Design the wheel body for a two-wheel robot that runs on indoor desks, 300 a year. It fits a metal hub with a knurled spigot 8.08 mm across and 4 long; from the hub's shoulder as datum, the hub's 12 mm body reaches 9 mm inwards, and there is room for 12 mm inwards and 17 outwards. Two bought rubber rings of 3 mm cord and 40 mm free bore serve as tyres and must roll at 49.7 mm diameter, under 34 N on the wheel and up to 0.188 N m if only one wheel grips.

Acetal suits a wheel that is pressed on a knurl: the 8 mm bore gives way by 0.08 and the knurl bites in to carry the torque. It also turns quickly from bar, and rim, grooves and bore come from one chucking, so the tyres run true.

The body is 9 wide and centred on the hub's shoulder, so the load passes through the spigot's root. The inner side is hollowed to 41 mm, which clears the hub and leaves a 4.5 mm web, longer than the spigot.

Two round grooves, 4.4 apart and 1.3 deep in a 46.5 rim, hold the rings. Fitted, a ring's cord centre lies at 46.7 mm against 43 when free. That 9 per cent stretch keeps it in place without glue. It also thins the cord to 2.88, so each groove is cut 0.1 shallow, 43.9 across its floor, and the tyres still roll at 49.7.

The outer face has twelve ribs, 1.5 wide, between fields milled 1 deep. The web is still 3.5 thick there.

The model, in FreeCAD:

```python
"""Wheel. The ribbed face is at +z; the hub's shoulder bears on z = 0."""

import math

import FreeCAD as App
import Part
from FreeCAD import Vector

WHEEL_D = 49.7
WHEEL_W, RIM_D, WHEEL_EDGE = 9, 46.5, 0.4
RECESS_D = 41  # hollow inner side
TYRE_CORD, TYRE_PITCH, TYRE_SQUEEZE = 3, 4.4, 0.1
TYRE_R = (WHEEL_D - TYRE_CORD) / 2
RIBS, RIB_W, RIB_H, RIB_FROM, RIB_TO, RIB_CORNER = 12, 1.5, 1, 8, 20.5, 1.2
HUB_SPIGOT = 8
EDGE = 0.3  # lead-in on turned pieces


def row(count, pitch):
    return [(k - (count - 1) / 2) * pitch for k in range(count)]


def turned(outline):
    """A solid of revolution about z from (radius, z) corners."""
    points = [Vector(r, 0, z) for r, z in outline]
    face = Part.Face(Part.makePolygon(points + points[:1]))
    return face.revolve(Vector(0, 0, 0), Vector(0, 0, 1), 360)


def rib_pocket(top):
    """The shallow field between two ribs, about +x."""
    def corner(r, side):
        a = side * (math.pi / RIBS - math.asin(RIB_W / 2 / r))
        return Vector(r * math.cos(a), r * math.sin(a), top)

    inner_low, inner_high = corner(RIB_FROM, -1), corner(RIB_FROM, 1)
    outer_low, outer_high = corner(RIB_TO, -1), corner(RIB_TO, 1)
    outline = Part.Wire([
        Part.LineSegment(inner_low, outer_low).toShape(),
        Part.Arc(outer_low, Vector(RIB_TO, 0, top), outer_high).toShape(),
        Part.LineSegment(outer_high, inner_high).toShape(),
        Part.Arc(inner_high, Vector(RIB_FROM, 0, top), inner_low).toShape(),
    ])
    pocket = Part.Face(outline).extrude(Vector(0, 0, -RIB_H))
    upright = [e for e in pocket.Edges if e.BoundBox.ZLength > RIB_H / 2]
    return pocket.makeFillet(RIB_CORNER, upright)


bore, rim, half = HUB_SPIGOT / 2, RIM_D / 2, WHEEL_W / 2
wheel = turned([(bore + EDGE, 0), (RECESS_D / 2, 0), (RECESS_D / 2, -half), (rim - WHEEL_EDGE, -half), (rim, WHEEL_EDGE - half),
                (rim, half - WHEEL_EDGE), (rim - WHEEL_EDGE, half), (bore, half), (bore, EDGE)])
for z in row(2, TYRE_PITCH):
    wheel = wheel.cut(Part.makeTorus(TYRE_R + TYRE_SQUEEZE, TYRE_CORD / 2, Vector(0, 0, z)))
field = rib_pocket(half)
wheel = wheel.cut([field.rotated(Vector(0, 0, 0), Vector(0, 0, 1), k * 360 / RIBS) for k in range(RIBS)])

result = wheel
Part.show(result)
```
